Behind a motor's windings sits a ring-shaped board with live solder joints, close to a metal end plate. This part keeps the two apart.

Measured rearward from the rear face of the winding's plastic crown:
- Crown: ring, 19.2 to 20.5 mm across; the cover is held on it
- Board: 19.8 mm across, from 0 to 0.8 mm
- Three 1.1 mm leads, 1.8 mm apart, lie on the board's rear and leave radially at the top
- End plate begins at 4.6 mm; the metal housing's bore is 22 mm
- A bearing of 11 mm outside passes through the middle at assembly
- 24 V, next to a warm winding; must not feed a flame
- 1,500 a year

The job is insulation in a gap of 4.6 mm, so the part is a shallow moulded cup. Glass-filled nylon in a flame-retardant grade stands the winding's heat and stays stiff in thin walls.

The cup is 4.1 mm long with a 0.8 mm floor, which leaves 0.5 mm to the end plate and 2.5 mm of room behind the board for joints and leads. It is 21.8 mm outside, so it slides into the 22 mm bore. At the rim it is 20 mm inside, which clears the board and still lands on the crown's outer edge for the adhesive.

A notch at the top, 6 mm wide at the rim, lets out the three leads, which span 4.7 mm. The floor stays closed behind them. The 12.4 mm middle hole passes the bearing. Half a degree of draft on the walls, and three on the notch, free the part from a plain core.

CAD program (CadQuery, mm):

```python
"""Winding cover. Its rim, on the crown's rear face, is z = 0; rearward is -z, and the top is +y."""

import cadquery as cq

DRAFT = 1
ROOT_R = 0.4
RING_BOARD_ID = 12.4
CUP_OD, CUP_ID, CUP_L, CUP_FLOOR, CUP_NOTCH, CUP_DRAFT = 21.8, 20, 4.1, 0.8, 6, 0.5
REARWARD = "YX"  # normal -z, local x along +y


def cup_room():
    """The inside of the winding cover, with the phase leads' way out."""
    notch = (
        cq.Workplane(REARWARD)
        .center(CUP_OD / 2, 0)
        .rect(CUP_NOTCH, CUP_NOTCH)
        .extrude(CUP_L - CUP_FLOOR, taper=3 * DRAFT)
    )
    return (
        cq.Workplane(REARWARD)
        .circle(CUP_ID / 2)
        .extrude(CUP_L - CUP_FLOOR, taper=CUP_DRAFT)
        .faces("<Z")
        .edges()
        .fillet(ROOT_R)
        .union(notch)
    )


room = cup_room()
cover = (
    cq.Workplane(REARWARD)
    .circle(CUP_OD / 2)
    .extrude(CUP_L, taper=CUP_DRAFT)
    .cut(room)
    .cut(cq.Workplane(REARWARD).circle(RING_BOARD_ID / 2).extrude(CUP_L))
)

result = cover
```
